Each hollow leg of a welded robot platform ends in one of these, and a bought clamp module hangs under it. From the module's axis, the leg's inside measures 85 mm to either side, 90 mm toward the platform's middle and 84 mm outward. The deck closes the leg at the top, a slot of 96 by 42 mm goes through both its sides, and its lower edges are level with the module's upper face. The module is 160 mm across. It is held by six M8 screws on a 128 mm circle, which reach 14 mm into the part, and located by two 8 mm pins on the same circle, 12 mm deep. Its air fitting and sensor plug stand up within 21 mm of the axis. It can pull with 75 kN. All four modules of a platform must sit in one plane after welding. 200 a year.

Welding will pull the legs out of line, so the seat for the module can only be finished afterwards. I cut a 168 by 172 mm plate from S355 by laser, with 2 mm to spare on its underside. Once it is welded in, all four are faced, tapped and reamed in one set-up.

The leg's inside is 170 by 174 mm, and a plate of that size would have no gap to go in with. This one has 1 mm all round. The closed leg can only be welded from below, where facing would mill most of the weld away if the plate's edges were square. So its four lower edges get a bevel of 8 mm at 45 degrees before it goes in. Facing leaves 6 mm of that, as the model shows, and the module's pull then puts 75,000 / (680 x 6) = 18 N/mm2 on the weld.

Finished, it is 23 mm thick. An M8 thread 16 mm deep needs a drilling of about 20.4 mm with its point, so the holes stay blind. Each screw carries 75 / 6 = 12.5 kN.

A 56 mm hole in the middle lets fitting and plug through with 7 mm to spare. The plate has no holes for screws that hold the work on the machine: once it is welded in, a screw put through it ends in the hollow leg, with nothing to grip. Instead, the platform is held upside down by bars through the slots in its legs.

The part in build123d (millimetres):

```python
"""Sole plate."""

import math
from typing import NamedTuple
from build123d import *

PITCH = {3: 0.5, 4: 0.7, 5: 0.8, 6: 1, 8: 1.25, 10: 1.5, 12: 1.75, 16: 2}
TAP_DRILL = {3: 2.5, 4: 3.3, 5: 4.2, 6: 5, 8: 6.8, 10: 8.5, 12: 10.2, 16: 14}
CLEARANCE = {3: 3.4, 4: 4.5, 5: 5.5, 6: 6.6, 8: 9, 10: 11, 12: 13.5, 16: 17.5}
COUNTERBORE = {3: 6.5, 4: 8, 5: 10, 6: 11, 8: 15, 10: 18, 12: 20, 16: 26}
POINT = math.tan(math.radians(20)) / 2  # the cone of a 140 degree drill, for each mm of diameter
JIG_POINT = math.tan(math.radians(31)) / 2  # the same at 118 degrees
TOOLING = (8.5, 18)
BREAK = 0.4  # the chamfer on cut edges that a hand meets


def face_z(z, way=1, x=0, y=0):
    return Plane((x, y, z), (1, 0, 0), (0, 0, way))


def polar(r, angle, about=(0, 0)):
    return about[0] + r * math.cos(math.radians(angle)), about[1] + r * math.sin(math.radians(angle))


def ring(circle, count, about=(0, 0), start=0.5):
    """Evenly spaced points, the first one `start` pitches from x."""
    return [polar(circle / 2, 360 * (k + start) / count, about) for k in range(count)]


def corners(u, v, about=(0, 0)):
    return [(about[0] + a * u, about[1] + b * v) for a, b in ((1, 1), (-1, 1), (-1, -1), (1, -1))]


def hull(circles, plane=Plane.XY, z=0, grow=0):
    """The outline round circles (u, v, radius), listed anticlockwise. A negative radius presses in from outside."""
    circles = [(u, v, r + grow) for u, v, r in circles]
    if len(circles) == 1:
        return Wire.make_circle(circles[0][2], spot(plane, circles[0][:2], z))
    pairs = list(zip(circles, circles[1:] + circles[:1]))
    normals = [math.degrees(math.atan2(b[1] - a[1], b[0] - a[0]) - math.acos((a[2] - b[2]) / math.dist(a[:2], b[:2]))) for a, b in pairs]
    edges = []
    for k, (a, b) in enumerate(pairs):
        on = lambda circle, angle: plane.from_local_coords((*polar(circle[2], angle, circle), z))
        sweep = (normals[k] - normals[k - 1]) % 360 - 360 * (a[2] < 0)
        edges.append(Edge.make_three_point_arc(*(on(a, normals[k - 1] + sweep * t) for t in (0, 0.5, 1))))
        edges.append(Edge.make_line(on(a, normals[k]), on(b, normals[k])))
    return Wire(edges)


def oblong(length, width, radius, about=(0, 0)):
    return [(*p, radius) for p in corners(length / 2 - radius, width / 2 - radius, about)]


def prism(circles, z0, z1, plane=Plane.XY, grow=0):
    return Solid.extrude(Face(hull(circles, plane, z0, grow)), plane.z_dir * (z1 - z0))


def tapered(circles, levels, plane=Plane.XY):
    """A drafted body: the outline at each level (height, growth)."""
    return Solid.make_loft([hull(circles, plane, z, grow) for z, grow in levels], ruled=True)


def spun(profile, plane=Plane.XY, angle=360):
    """A closed profile (radius, height) revolved about the plane's normal."""
    return Solid.revolve(Face(Wire.make_polygon([plane.from_local_coords((r, 0, z)) for r, z in profile])), angle, Axis(plane.origin, plane.z_dir))


def drum(rows, plane=Plane.XY):
    """A full body of revolution through rows (radius, height)."""
    return spun([(0, rows[0][1]), *rows, (0, rows[-1][1])], plane)


def sleeve(bore, outside, z0, z1, plane=Plane.XY):
    return spun([(bore / 2, z0), (outside / 2, z0), (outside / 2, z1), (bore / 2, z1)], plane)


class Facing(NamedTuple):
    outline: list
    top: float
    floor: float = 0
    entry: tuple = None  # where a wall stands close by: the cutter comes in here, and keeps within the outline


class Pocket(NamedTuple):
    outline: list
    top: float
    floor: float
    lead: float = 0
    cored: float = None  # the stock round a hole that is there already


class Bore(NamedTuple):
    d: float
    top: float
    floor: float
    at: tuple = (0, 0)
    lead: float = 0  # chamfer at the mouth
    cored: float = 0  # the hole that is there already
    fine: bool = False  # a bearing's seat that lies too deep for a chamfer


class Rim(NamedTuple):
    """The broken edge round a machined face."""
    outline: list
    top: float = 0


class RimArc(NamedTuple):
    """The broken edge of a round face, between the two angles over which it lies open."""
    d: float
    at: tuple
    angles: tuple
    top: float = 0


class RimLine(NamedTuple):
    """A straight broken edge, with the metal on its right."""
    at: list
    top: float = 0


class BackFacing(NamedTuple):
    d: float
    top: float
    floor: float
    past: float  # the bore that the cutter passes through, or the flange that it goes round


class Tapped(NamedTuple):
    size: int
    at: list
    depth: float
    top: float = 0
    through: bool = False
    lead: float = 0


class Clear(NamedTuple):
    size: int
    at: list
    floor: float
    top: float = 0
    seat: float = None  # the floor of a counterbore


class SpotFace(NamedTuple):
    d: float
    at: list
    top: float
    floor: float
    lead: float = 0


class Reamed(NamedTuple):
    d: float
    at: list
    depth: float
    top: float = 0
    through: bool = False


class Tooling(NamedTuple):
    """Holes by which a heavy piece is screwed to the machine's table, drilled first in a jig."""
    at: list
    top: float
    floor: float
    sunk: float = None  # the floor of the wider mouth that takes the screw's head under a machined face


class Side(NamedTuple):
    plane: Plane
    cuts: list


def drilled_depth(cut):
    """How far the drill's full diameter goes under the top of a blind hole."""
    return cut.depth + (2.5 * PITCH[cut.size] if isinstance(cut, Tapped) else 2)


def hole_rows(cut):
    """The half section of a hole, from its mouth down."""
    if isinstance(cut, Tooling):
        r, mouth = TOOLING[0] / 2, TOOLING[1] / 2
        if cut.sunk is None:
            return [(r, cut.top), (r, cut.floor)]
        return [(mouth, cut.top), (mouth, cut.sunk), (r, cut.sunk - 2 * JIG_POINT * (mouth - r)), (r, cut.floor)]
    if isinstance(cut, SpotFace):
        return [(cut.d / 2 + cut.lead, cut.top)] + [(cut.d / 2, cut.top - cut.lead)] * bool(cut.lead) + [(cut.d / 2, cut.floor)]
    if isinstance(cut, Clear):
        r = CLEARANCE[cut.size] / 2
        if cut.seat is None:
            return [(r, cut.top), (r, cut.floor)]
        return [(COUNTERBORE[cut.size] / 2, cut.top), (COUNTERBORE[cut.size] / 2, cut.seat), (r, cut.seat), (r, cut.floor)]
    d, drill = (cut.size, TAP_DRILL[cut.size]) if isinstance(cut, Tapped) else (cut.d, cut.d - 0.2)
    lead = cut.lead if isinstance(cut, Tapped) else 0
    rows = [(d / 2 + lead, cut.top)] + [(d / 2, cut.top - lead)] * bool(lead) + [(d / 2, cut.top - cut.depth)]
    floor = cut.top - drilled_depth(cut)
    return rows if cut.through else rows + [(drill / 2, cut.top - cut.depth), (drill / 2, floor), (0, floor - POINT * drill)]


WEDGE = [(-2 * BREAK, BREAK), (BREAK, BREAK), (BREAK, -2 * BREAK)]  # what breaks an edge: outward and upward from it


def machine(*sides):
    """Takes the features of each side out of the piece in hand."""
    for plane, cuts in sides:
        for cut in cuts:
            if isinstance(cut, (Facing, Pocket)):
                tools = [prism(cut.outline, cut.floor, cut.top, plane)]
                if isinstance(cut, Pocket) and cut.lead:
                    tools.append(tapered(cut.outline, [(cut.top - cut.lead, 0), (cut.top, cut.lead)], plane))
            elif isinstance(cut, Rim):
                slope = tapered(cut.outline, [(cut.top - 4 * BREAK, 3 * BREAK), (cut.top + 2 * BREAK, -3 * BREAK)], plane)
                tools = [prism(cut.outline, cut.top - 3 * BREAK, cut.top + BREAK, plane, BREAK) - slope]
            elif isinstance(cut, RimArc):
                wedge = [(cut.d / 2 + out, cut.top + up) for out, up in WEDGE]
                tools = [spun(wedge, Plane(spot(plane, cut.at).location * Rot(0, 0, cut.angles[0])), cut.angles[1] - cut.angles[0])]
            elif isinstance(cut, RimLine):
                start, end = (plane.from_local_coords((*at, cut.top)) for at in cut.at)
                left = plane.z_dir.cross(end - start).normalized()
                tools = [Solid.extrude(Face(Wire.make_polygon([start + left * out + plane.z_dir * up for out, up in WEDGE])), end - start)]
            elif isinstance(cut, BackFacing):
                tools = [sleeve(*sorted((cut.d, cut.past + math.copysign(8, cut.past - cut.d))), cut.floor, cut.top, plane)]
            elif isinstance(cut, Bore):
                mouth = [(cut.d / 2 + cut.lead, cut.top), (cut.d / 2, cut.top - cut.lead)] if cut.lead else [(cut.d / 2, cut.top)]
                tools = [drum([*mouth, (cut.d / 2, cut.floor)], spot(plane, cut.at))]
            else:
                rows = hole_rows(cut)
                tools = [spun([(0, cut.top), *rows] + [(0, rows[-1][1])] * bool(rows[-1][0]), spot(plane, at)) for at in cut.at]
            add(tools, mode=Mode.SUBTRACT)


def spot(plane, at, z=0):
    """The plane, moved to one of its points."""
    return plane.shift_origin(plane.from_local_coords(at)).offset(z)


def screw_ring(pattern):
    return ring(pattern[2], pattern[1])


SKIN = 6
PLATE = 10
LEG_W = 190
LEG_L = 180
SOLE_T = 23
SEAT_STOCK = 2
SOLE_GAP = 1  # all round, so that the plate goes into the leg
SOLE_BEVEL = 8  # for the weld, at 45 degrees on the lower edges; facing takes the stock's share of it
CLAMP_SCREWS = (8, 6, 128)
CLAMP_PINS = ring(128, 2, start=0)


def sole_flat():
    with BuildSketch() as flat:
        with Locations((0, (LEG_L - SKIN) / 2 - LEG_L / 2)):
            Rectangle(LEG_W - 2 * PLATE - 2 * SOLE_GAP, LEG_L - SKIN - 2 * SOLE_GAP)
        Circle(28, mode=Mode.SUBTRACT)
    return flat.sketch


SOLE_PIN = 8
SOLE_SIDE = Side(face_z(0, -1), [Facing(oblong(LEG_W - 2 * PLATE, LEG_L, 2), SEAT_STOCK),
                                 Tapped(CLAMP_SCREWS[0], screw_ring(CLAMP_SCREWS), 16), Reamed(SOLE_PIN, CLAMP_PINS, 12)])

with BuildPart() as sole:
    extrude(sole_flat(), SOLE_T, dir=(0, 0, 1))
    chamfer(sole.faces().sort_by(Axis.Z)[0].outer_wire().edges(), SOLE_BEVEL - SEAT_STOCK)
    machine(SOLE_SIDE)

result = sole.part
```
